This sleeve links a razor's inner tube, its gap collar and its barrel. It also sets the gap: at assembly it is turned on the tube until a gauge reads right, and must then be locked by fitting the barrel, with no further access.

Measure down from the step in the tube. Below the step the tube is 5.73 mm outside and ends at 17.0 mm; it needs an end stop there. A 4.0 mm rod slides through. The collar has a 9 x 0.75 mm internal thread between 0.5 and 9.5 mm, and travels 0.3 mm either way. The barrel's mouth is at 10.2 mm, bored 9.50 mm down to a shoulder at 18.7 mm, where the bore narrows to 8.5 mm.

Once locked, the joint must hold 0.3 N m and 22 N. All parts get 6 microns of nickel. 200,000 a year, used wet.

Locking by the barrel alone suggests a collet. The sleeve is turned from free-cutting C360 brass, with thread, bore, pilot and knurl cut in one chucking so that they run true. The foot is then slit.

The bore is 5.80 mm, free on the tube, and ends in a lip with a 4.3 mm hole that the tube stands on. The 9 mm thread ends in a relief from 9.9 mm, just past the collar's lowest place at 9.8 mm.

A 0.5 mm slit, 11.5 mm long, divides the foot into two jaws. The foot's first 2 mm are a plain pilot of 9.51 mm that steadies the barrel. Below it, 36 straight knurl teeth measure 9.57 mm over their crests. The 9.50 mm barrel pushes them in, and the jaws close on the tube. Sharp crests flatten, where a plain seat that tight would strain the barrel.

I expect well over 1 N m of grip, but loose sizes could add up, so each joint is tried at 0.3 N m.

The part in FreeCAD (millimetres):

```python
"""Threaded sleeve. A collet: the tube stands on its inner lip, and the barrel closes the two jaws of its knurled foot on the tube."""

import FreeCAD as App
import Part
from FreeCAD import Vector
from math import cos, radians, sin

EDGE_BREAK = 0.3
TUBE_SEAT = 5.8
MOUTH = 0.15
PRESS, PILOT_L = 0.01, 2  # 0.034 once plated, less than the jaws can close: the plain top of the foot only steadies the barrel
TEETH, TOOTH_H, BITE = 36, 0.4, 0.07  # below it a straight knurl: only its sharp crests are tight, and they give long before the barrel yields
GAP_THREAD = 9
SLEEVE_L = 18.7
SLEEVE_STEP = -11.2
SLEEVE_SEAT = 9.5
SLEEVE_RELIEF_D = 7.8
SLEEVE_RELIEF_L = 1.3
SLEEVE_BORE_L, SLEEVE_LIP_D, SLIT_W, SLIT_L = 17, 4.3, 0.5, 11.5


def polar(r, angle):
    return r * cos(radians(angle)), r * sin(radians(angle))


def counterbore(d, depth, bore):
    """Profile of a counterbore with a chamfered mouth, from the face inward."""
    return [(d / 2 + MOUTH, 0), (d / 2, -MOUTH), (d / 2, -depth), (bore / 2, -depth)]


PILOT_R, FOOT_R, PILOT_END = (SLEEVE_SEAT + PRESS) / 2, (SLEEVE_SEAT + BITE) / 2, SLEEVE_STEP - PILOT_L
SLEEVE_HEAD = [(GAP_THREAD / 2 - 2 * EDGE_BREAK, 0), (GAP_THREAD / 2, -2 * EDGE_BREAK), (GAP_THREAD / 2, SLEEVE_STEP)]
SLEEVE_FOOT = [(PILOT_R, SLEEVE_STEP), (PILOT_R, PILOT_END), (FOOT_R, PILOT_END), (FOOT_R, 2 * EDGE_BREAK - SLEEVE_L), (FOOT_R - EDGE_BREAK, -SLEEVE_L)]
SLEEVE_BORE = counterbore(TUBE_SEAT, SLEEVE_BORE_L, SLEEVE_LIP_D)

relief_base = Vector(0, 0, SLEEVE_STEP)
relief = Part.makeCylinder(GAP_THREAD, SLEEVE_RELIEF_L, relief_base).cut(
    Part.makeCylinder(SLEEVE_RELIEF_D / 2, SLEEVE_RELIEF_L, relief_base)
)

knurl_base = Vector(0, 0, PILOT_END - SLEEVE_L)
teeth = [Vector(*polar(FOOT_R - TOOTH_H * (k % 2), 180 * k / TEETH), knurl_base.z) for k in range(2 * TEETH)]
toothed = Part.Face(Part.makePolygon(teeth + teeth[:1])).extrude(Vector(0, 0, SLEEVE_L))
knurl = Part.makeCylinder(SLEEVE_SEAT, SLEEVE_L, knurl_base).cut(toothed)

slit = Part.makeBox(2 * SLEEVE_SEAT, SLIT_W, SLIT_L, Vector(-SLEEVE_SEAT, -SLIT_W / 2, -SLEEVE_L))

profile = [Vector(r, 0, z) for r, z in [*SLEEVE_HEAD, *SLEEVE_FOOT, (SLEEVE_LIP_D / 2, -SLEEVE_L), *SLEEVE_BORE[::-1]]]
sleeve = Part.Face(Part.makePolygon(profile + profile[:1])).revolve(Vector(0, 0, 0), Vector(0, 0, 1), 360)

result = sleeve.cut(relief).cut(knurl).cut(slit).removeSplitter()
Part.show(result)
```
